Design the piece that joins a suspension arm to its two pivot bushes on a small delivery robot. Take the arm's outboard face as zero, outboard positive.

The arm is aluminium, 25 mm thick, with a 24 mm bore. The bushes are bought: 16 bore, 18 outside, 12 long in all, with a 24 × 1 mm flange. They run on a fixed 16 mm shaft. A side plate's face stands at +17 mm, and the outer bush's flange runs against it. Inboard there is free room to −40 mm.

The wheel stands well outboard, so the arm's resultant load is 328 N upward at +20 mm, doubled over door sills. The arm rocks 8° each way. We don't want the bushes to wear loose within the robot's life. 400 a year.

The load acts outside the arm, so the distance between the bushes decides the forces on them. In the bare 25 mm arm their centres would be 15 mm apart, and the outer one would bear 328 × 40 / 15 = 875 N. A sleeve 50 mm long sets them 40 mm apart and brings that down to 402 N, about 2 MPa on the bush.

It reaches from −34 to +16 mm, which leaves exactly the flange's 1 mm to the side plate. Outboard it has a 30 mm head that seats on the arm's face and fixes its depth when pressed. The body is 24.05 mm for a press fit in the 24 mm bore, with a 3 mm wall round the 18 mm bush bore.

Free-cutting steel turns quickly. Seat and bore are cut in one chucking, so the bushes line up with the arm. Chamfers at both ends lead the bushes in.

The model, in CadQuery:

```python
"""Pivot sleeve. Spreads the two bushes wider than the rocker; its head seats on z = 0."""

import cadquery as cq

UPRIGHT_X = 170
UPRIGHT = (30, 20)
WHEEL_X = 185
AXLE_END = -82
AXLE_FLAT = -57
ROCKER = (AXLE_FLAT - AXLE_END, 70)
ROCKER_X = WHEEL_X + AXLE_FLAT - ROCKER[0] / 2
BEAM_X = UPRIGHT_X - UPRIGHT[0] / 2
BEAM_T = 10
BUSH_D = 18
BUSH_T = 1
SLEEVE_D, SLEEVE_HEAD, SLEEVE_L, SLEEVE_GRIP = 24, 30, 50, 0.05
SLEEVE_OUT = BEAM_X - BEAM_T - BUSH_T - ROCKER_X - ROCKER[0] / 2


def turned(profile):
    """Revolves a closed (r, z) outline about z."""
    return cq.Workplane("XZ").polyline(profile).close().revolve(360, (0, 0), (0, 1))


r, head, bore, end = (SLEEVE_D + SLEEVE_GRIP) / 2, SLEEVE_HEAD / 2, BUSH_D / 2, SLEEVE_OUT - SLEEVE_L
sleeve = turned([(bore, end + 1), (bore + 1, end), (r - 0.5, end), (r, end + 0.5), (r, 0), (head, 0), (head, SLEEVE_OUT - 0.5), (head - 0.5, SLEEVE_OUT),
                 (bore + 1, SLEEVE_OUT), (bore, SLEEVE_OUT - 1)])

result = sleeve
```
